A dummy camera on a toy quadcopter's nose is a ball in two halves, and this is the upper one. The datum is the ball's centre, with the joint at z = 0. The lower half has a radius of 11.5 mm with flats at x ±8. It carries 3 mm pivot pins along x, which stand half above the joint, and four 1.4 mm pegs at (±6.15, ±7.4) that rise 1.2 mm.

A dummy lens sits in the surface on an axis tipped 54° from z toward −y. It is 10 mm across, and its lowest 0.9 mm taper inward at 57° from that axis. The fuselage recess is 16.4 mm wide. Fingers tilt the ball, and the 62 g craft may land on it from 2 m. Make 200,000 a year.

To join the lower half and the lens without visible screws, I glue this half to both. That points to ABS, which bonds well and takes a polished surface; it is injection moulded with a 1.1 mm wall.

The outside continues the lower half: 11.5 mm radius with flats at ±8 mm, which leaves 0.2 mm to the recess on each side. The four pegs need no holes. They fit into the corners between the inner flats, at 6.9 mm, and the inner sphere of 10.4 mm radius, and so locate the halves while the glue sets. Half-round notches of 3.05 mm diameter sit astride the pivot pins.

The lens seat lies 54° off the direction of draw. Its side is a cone of 57°, so even its steepest line keeps 3° of draft and the mould needs no side core. A flat rim 0.7 mm wide surrounds the seat.

The model, in CadQuery:

```python
"""Ball top."""

from math import cos, radians, sin, tan
import cadquery as cq

RIB_DRAFT = 0.6
PLAY = 0.1
BALL_R = 11.5
BALL_FLAT = 8.0
LENS_D = 10
LENS_RIM = 0.7
LENS_T = 0.9
LENS_CONE = 57
BALL_SPLIT = 36  # the halves meet in a plane that leans forward by this angle
BALL_WALL = 1.1
PIN_D = 3
PIN_END = 9.1


def lean(height, angle):
    """How far a drafted face moves in over that height."""
    return height * tan(radians(angle))


LENS_SEAT = (BALL_R**2 - (LENS_D / 2 + LENS_RIM) ** 2) ** 0.5 - LENS_T
LENS_Y, LENS_Z = -cos(radians(BALL_SPLIT)), sin(radians(BALL_SPLIT))
LENS_PLACE = cq.Plane(
    origin=(0, LENS_SEAT * LENS_Y, LENS_SEAT * LENS_Z),
    xDir=(1, 0, 0),
    normal=(0, LENS_Y, LENS_Z),
)


def ball_skin(inset=0.0):
    """The upper half of the ball with its flats."""
    r, flat = BALL_R - inset, BALL_FLAT - inset
    move = lean(15, RIB_DRAFT)
    block = (
        cq.Workplane("XY")
        .rect(2 * flat, 30)
        .workplane(offset=15)
        .rect(2 * (flat - move), 30 - 2 * move)
        .loft(ruled=True)
    )
    z0 = -inset if inset else LENS_T
    lens_flat = cq.Workplane(LENS_PLACE).workplane(offset=z0).circle(BALL_R).extrude(5 - z0)
    return (
        cq.Workplane("XY")
        .sphere(r)
        .rotate((0, 0, 0), (0, 1, 0), 90)
        .intersect(block)
        .cut(lens_flat)
    )


def pivot_notch():
    """The upper half sits astride the pivot pins."""
    return (
        cq.Workplane("XY")
        .cylinder(2 * PIN_END, (PIN_D + PLAY / 2) / 2)
        .rotate((0, 0, 0), (0, 1, 0), 90)
    )


# the lens's seat is a flat cone, so that it draws with the cavity
lens_seat = cq.Workplane(
    obj=cq.Solid.makeCone(
        LENS_D / 2 - lean(LENS_T, LENS_CONE),
        LENS_D / 2 + lean(0.2, LENS_CONE),
        LENS_T + 0.2,
        pnt=LENS_PLACE.origin,
        dir=LENS_PLACE.zDir,
    )
)

half = ball_skin().cut(ball_skin(BALL_WALL)).cut(lens_seat).cut(pivot_notch())

result = half
```
